- A lift cart has a recessed switch pocket in its side: a folded 2 mm steel tray, 252 mm wide and 70 deep outside, holding key switch, master switch and charging socket. This part stands at each side of the tray and ties it to the cart's frame, so that the outer cover comes off without it.
- Below: the top edge of a 6 mm thick sill, whose outer face is flush with the tray's rim. Datum: that top edge.
- Above: the underside of a 30 x 30 mm tube, 196 mm over the datum, its outer face also flush with the rim.
- The cover lies against that same plane; nothing may pass it.
- Load: a hand pulling a stiff charging plug, 200 N on the pair. The socket sits 92 mm to one side of the tray's middle, 103 mm over the datum.
- 40 a year.

This is a short strut between sill and tube, so I saw it from 30 x 6 flat bar in S235, 196 mm long, and weld it in. It has no holes.

The 30 mm side lies in the direction of the pull and matches the tube's depth, so the outer edge is flush with tube, sill and rim. The broad face lies flat against the tray's side, where it is easily welded.

The socket sits 92 mm off the tray's middle and each bar 129, so the nearer bar takes 200 N x (129 + 92) / 258 = 171 N of the plug's pull. This bends it over its stiff edge, close to mid-length: 171 N x 196 / 4 = 8.4 N m on 900 mm³, about 9 MPa. The 6 mm thickness therefore serves the welds, not strength. It is painted with the frame.

The model, in build123d:

```python
"""Pocket post. It stands along z about its middle, so the sill's top edge is z = -98; x points out of the cart."""

from build123d import *

GROUND = 50
OUTRIGGER = (50, 100, 4)
OUTRIGGER_TOP = GROUND + OUTRIGGER[1]
SHEET = 2
BOX_TOP = 378
FRAME = (30, 30, 3)
FRAME_TOP = BOX_TOP - SHEET
UPRIGHT_L = FRAME_TOP - FRAME[0] - OUTRIGGER_TOP
POCKET_POST = (30, 6)  # the pocket is part of the frame, so the cover comes off without a lead on it


def plain_bar(width, height, length):
    with BuildPart() as bar:
        Box(width, height, length)
    return bar.part


result = plain_bar(*POCKET_POST, UPRIGHT_L)
```
